Needed: the removable right end of a linear module. The servo motor lies just behind it and is drawn out this way, and the motor's cables plug in here.

Positions are from the centre line (y) and the underside (z); x = 0 is the inner face.
- Closes the end of the base (z = 0 to 20), which has an open motor pocket 64 wide.
- Two beams offer M5 threads at y = ±84, z = 31.
- Covers end at x = 0, outer faces at y = ±94, tops at z = 95.
- Bellows cuff: four M3 screws from inside at y = ±32 and ±75, z = 93, reaching in 5.5 mm.
- Two M12 feed-through sockets at y = 43 and 73, z = 62. Each has a 20 mm flange inside and an M16 body, 8 mm long from the flange, with a nut 3 mm thick outside.
- The machine's earth wire needs an M4 point outside.
- Tools may pass at z = 110.
- Dust and chips; 300 a year.

The sockets and the bellows screws pull in opposite directions. The M3 threads, 6.5 mm deep and blind, want a thick plate, but an M16 body only 8 mm long must pass the panel and still hold a 3 mm nut. I take 10 mm of 6061-T6 and mill a 22 mm recess, 7 mm deep, behind each socket. The panel there is 3 mm, and the 20 mm flange drops into the recess. The socket holes are 16.2 mm.

The plate is 188 mm wide and runs from the underside to 108 mm, so it covers the pocket's open end and stays 2 mm below a passing tool. Only two M5 screws, sunk flush, hold it to the beams, which keeps a motor change short.

An M4 thread goes right through at the centre, 31 mm up, for the earth wire. The plate is anodised black with its threads and screw seats masked, because an oxide layer would insulate them.

The model, in build123d:

```python
"""X right end plate."""

from dataclasses import dataclass
from typing import NamedTuple
from build123d import *

BASE_T = 20
END_T = 10
END_TOP = 108
END_SCREW_Z, END_SCREW_IN, END_SINK = 31, 10, 5.5  # height, distance from the side, counterbore
EDGE = 0.5  # chamfer round the plate's inner and outer faces
SHEET_T = 1
LEDGE_IN = 9.5
RAIL_IN = 29.5  # rail's axis from the beam's outer face
STRIP_SHORT = 1
RAIL_PITCH = 60
RAIL_END = 30
CARRIAGE_IN, STEP_IN = 13, 6.5  # top face and step from the unit's side
FLANGE_T = 10
MOTOR_AT = 94  # the motor's face from the screw's shoulder
MOTOR_L = 88
MOTOR_GAP = 4
NUT_FACE = -35
BUFFER_FACE = 7
TAIL_INSET = 12
BUFFER_H = 25
BUFFER_PLATE_T = 10
HOME_OFFSET = 60
FLAG_L = 44
FLAG_X = (NUT_FACE + BUFFER_FACE) / 2  # its middle, on the nut housing's side
SOCKET_Z, SOCKET_PANEL, SOCKET_RECESS, POWER_Y, ENCODER_Y, SWITCH_Y = 62, 3, 22, 73, 43, -45  # sockets in the right end plate
SOCKET_D = 16
OUTER_EARTH = (0, 31)  # y and z of the earth screw, on the plate's outer face
BAR_YS = (-68, 0, 68)
BAR_RISE = 4


@dataclass(frozen=True)
class Unit:
    """The sizes in which the two modules differ; x runs along the unit from its middle."""

    name: str
    at: tuple
    length: float
    width: float
    base: tuple  # from, to
    end_low: dict  # underside of each end plate
    cover_top: float
    cover_xs: tuple  # pairs of cover screws
    carriage: tuple  # its ends from the middle of the four blocks
    drawn: float  # where the blocks' middle stands
    stroke: float  # between the limit sensors
    folds: int
    fold_top: float
    end_bar_ys: tuple  # screws of the bellows bars on the end plates
    payload: float  # kg
    overtravel: float  # from limit sensor to buffer
    rail_from: float
    rail_holes: int
    beam_screws: tuple  # count, pitch
    strip_screws: tuple
    dowel_x: float
    mounts: int
    clip_xs: tuple
    relief_x: float

    place = property(lambda u: Location((u.at[0], u.at[1], 0), (0, 0, u.at[2])))
    inner = property(lambda u: u.length / 2 - END_T)  # inner face of an end plate
    wall = property(lambda u: u.width / 2 - SHEET_T)  # inner face of a cover
    rail_y = property(lambda u: u.wall - RAIL_IN)
    ledge_y = property(lambda u: u.wall - LEDGE_IN)
    rail_l = property(lambda u: (u.rail_holes - 1) * RAIL_PITCH + 2 * RAIL_END)
    rail_xs = property(lambda u: [u.rail_from + RAIL_END + k * RAIL_PITCH for k in range(u.rail_holes)])
    strip_half = property(lambda u: u.inner - STRIP_SHORT)
    top_half = property(lambda u: u.width / 2 - CARRIAGE_IN)
    step_half = property(lambda u: u.width / 2 - STEP_IN)
    bar_z = property(lambda u: u.fold_top + BAR_RISE)
    motor_x = property(lambda u: u.inner - MOTOR_GAP - MOTOR_L)
    datum = property(lambda u: u.motor_x - MOTOR_AT)  # the screw's shoulder at the fixed bearings
    right_stop = property(lambda u: u.datum - BUFFER_PLATE_T - BUFFER_H - BUFFER_FACE)
    left_stop = property(lambda u: u.right_stop - u.stroke - 2 * u.overtravel)
    support_x = property(lambda u: u.left_stop + NUT_FACE - FLANGE_T - BUFFER_H)  # face of the support block
    thread_l = property(lambda u: u.datum - u.support_x + TAIL_INSET)
    left_limit = property(lambda u: u.left_stop + u.overtravel + FLAG_X - FLAG_L / 2)
    sensor_xs = property(lambda u: (u.left_limit, u.left_limit + HOME_OFFSET, u.left_limit + u.stroke + FLAG_L))
    cuff_ys = property(lambda u: (u.end_bar_ys, BAR_YS, BAR_YS, u.end_bar_ys))  # screws of the bellows' four cuffs, from the left
    gaps = property(lambda u: ((-u.inner, u.drawn + u.carriage[0]), (u.drawn + u.carriage[1], u.inner)))  # closed by the bellows


LEFT, RIGHT = -1, 1
SIDES = (-1, 1)
X_KG = 30
TOOL_KG = 30
X = Unit("X", at=(0, 0, 0), length=800, width=188, base=(-550, 390), end_low={LEFT: BASE_T, RIGHT: 0}, cover_top=95, cover_xs=(-361, -115, 131, 377),
         carriage=(-90, 140), drawn=-31, stroke=330, folds=36, fold_top=89, end_bar_ys=(-75, -32, 32, 75), payload=TOOL_KG, overtravel=20,
         rail_from=-335, rail_holes=10, beam_screws=(6, 130), strip_screws=(4, 170), dowel_x=290, mounts=4, clip_xs=(-100, 10, 120), relief_x=335)
Y = Unit("Y", at=(131, 600, -2), length=1110, width=176, base=(-545, 545), end_low={LEFT: 0, RIGHT: 0}, cover_top=105, cover_xs=(-530, -434, -191, 52, 295, 538),
         carriage=(-88, 88), drawn=-113, stroke=630, folds=35, fold_top=95, end_bar_ys=BAR_YS, payload=X_KG + TOOL_KG, overtravel=30,
         rail_from=-485, rail_holes=15, beam_screws=(8, 140), strip_screws=(5, 230), dowel_x=400, mounts=6, clip_xs=(-240, -70, 100, 270), relief_x=465)
PITCH = {3: 0.5, 4: 0.7, 5: 0.8, 6: 1, 8: 1.25, 10: 1.5}
CORE = {3: 2.5, 4: 3.3, 5: 4.2, 6: 5, 8: 6.8, 10: 8.5}
CLEARANCE = {3: 3.4, 4: 4.5, 5: 5.5, 6: 6.6, 10: 11}
COUNTERBORE = {5: 9.5, 6: 11, 10: 17}
DOWN = (0, 0, -1)
TOP = (Align.CENTER, Align.CENTER, Align.MAX)


class Holes(NamedTuple):
    """Like holes that start at the points `at` and run along `way`."""

    kind: str
    d: float
    depth: float
    at: list
    way: tuple
    through: bool = False
    pilot: float = 0  # drill under a tap or reamer, and its depth
    pilot_depth: float = 0
    head: float = 0  # counterbore, and its depth
    sink: float = 0
    lead: float = 0  # lead-in chamfer


def tapped(m, depth, at, way=DOWN, through=False):
    return Holes("tap", m, depth, at, way, through, CORE[m], depth if through else depth + 3 * PITCH[m])


def clear(m, depth, at, way=DOWN, sink=0):
    return Holes("drill", CLEARANCE[m], depth, at, way, True, head=COUNTERBORE[m] if sink else 0, sink=sink)


def milled(d, depth, at, way, through=False):
    return Holes("mill", d, depth, at, way, through)


def seats(holes, grip=0):
    """Where the heads of the screws bear: in the counterbore, or on a piece `grip` thick that lies over the hole."""
    way = Vector(holes.way)
    return [Plane(Vector(p) + way * (holes.sink - grip), z_dir=-way).location for p in holes.at]


def cut_holes(table):
    """Takes a table of holes out of the piece that is being built."""
    for h in table.values():
        with Locations(*seats(h, h.sink)):
            Cylinder(h.d / 2, h.depth, align=TOP, mode=Mode.SUBTRACT)
            if h.pilot_depth > h.depth:
                Cylinder(h.pilot / 2, h.pilot_depth, align=TOP, mode=Mode.SUBTRACT)
            if h.sink:
                Cylinder(h.head / 2, h.sink, align=TOP, mode=Mode.SUBTRACT)
            if h.lead:
                Cone(h.d / 2, h.d / 2 + h.lead, h.lead, align=TOP, mode=Mode.SUBTRACT)


def end_screw_y(u):
    return u.width / 2 - END_SCREW_IN


def end_plate_holes(u, end):
    """The plate's inner face lies on x = 0."""
    out, inward = (end, 0, 0), (-end, 0, 0)
    ys = [s * end_screw_y(u) for s in SIDES] + [0] * (u is Y and end == LEFT)
    holes = {
        "fixing": clear(5, END_T, [(end * END_T, y, END_SCREW_Z) for y in ys], inward, END_SINK),
        "bellows screws": tapped(3, 6.5, [(0, y, u.bar_z) for y in u.end_bar_ys], out),
    }
    if end == RIGHT:
        at = [(0, y, SOCKET_Z) for y in socket_ys(u)]
        holes["socket recesses"] = milled(SOCKET_RECESS, END_T - SOCKET_PANEL, at, out)  # thin the plate to the M12 sockets' clamping length
        holes["sockets"] = milled(SOCKET_D + 0.2, END_T, at, out, through=True)
        holes["earth screw"] = tapped(4, END_T, [(END_T, *OUTER_EARTH)], inward, through=True)
    return holes


def socket_ys(u):
    return [POWER_Y, ENCODER_Y] + [SWITCH_Y] * (u is Y)


u = X
end = RIGHT

with BuildPart() as plate:
    with Locations((end * END_T / 2, 0, END_TOP)):
        Box(END_T, u.width, END_TOP - u.end_low[end], align=TOP)
    chamfer(plate.edges().filter_by(Axis.X, reverse=True), EDGE)
    cut_holes(end_plate_holes(u, end))

result = plate.part
```
